A horizontal slot runs round our vehicle's body so that its laser scanners can see out. At each end of the vehicle the back of this slot needs a screen that hides the inside and lets cooling air in.

The screen stands on a ledge of 1.5 mm mild steel, part of a removable cover. From the ledge's top face it is 44 mm up to the ceiling of the slot, which belongs to another cover and, at the rear, stays in place when ours is drawn off. The opening is 274 mm wide. It lies between the screens of the vehicle's two sides, which end 1 mm behind our screen's inner face, so nothing stands at its ends.

Each screen must leave at least 2,000 mm² open and keep fingers out (12 mm probe). Indoors, dry, painted with its cover. There is no load beyond handling. We need 100 a year.

At the rear the screen leaves with its ledge while the ceiling stays, so it must not touch the ceiling. I make it 43 mm high, which leaves a 1 mm gap, and 274 mm long to fill the opening.

Air enters through 17 upright slots, each 29 × 5 mm with round ends. One slot has 24 × 5 + π × 2.5² ≈ 140 mm², so together they open about 2,370 mm². At 5 mm wide they stop a finger easily. The pitch is 14 mm, so 9 mm bars remain between them, with 7 mm of solid edge above and below. The lower edge is there for the weld.

The material is 1.5 mm DC01, the same kind of sheet as the ledge, so the two weld without trouble and take one powder coat. A flat blank with many slots is plain laser work and needs no tool.

The model, in CadQuery:

```python
"""End screen, drawn lying flat: y = 0 is the lower edge, on the ledge's top face, y runs up and z through the sheet."""

import cadquery as cq

SKIN = 1.5
SEAM = 1
SLOT_Z = 233
BELT_Z = 277
LEDGE_X = 137

length = 2 * LEDGE_X

height = BELT_Z - SLOT_Z - SEAM

result = (
    cq.Workplane("XY", origin=(0, height / 2, 0))
    .rect(length, height)
    .rarray(14, 1, int(length // 14) - 2, 1)
    .slot2D(height - 14, 5, 90)
    .extrude(SKIN)
)
```
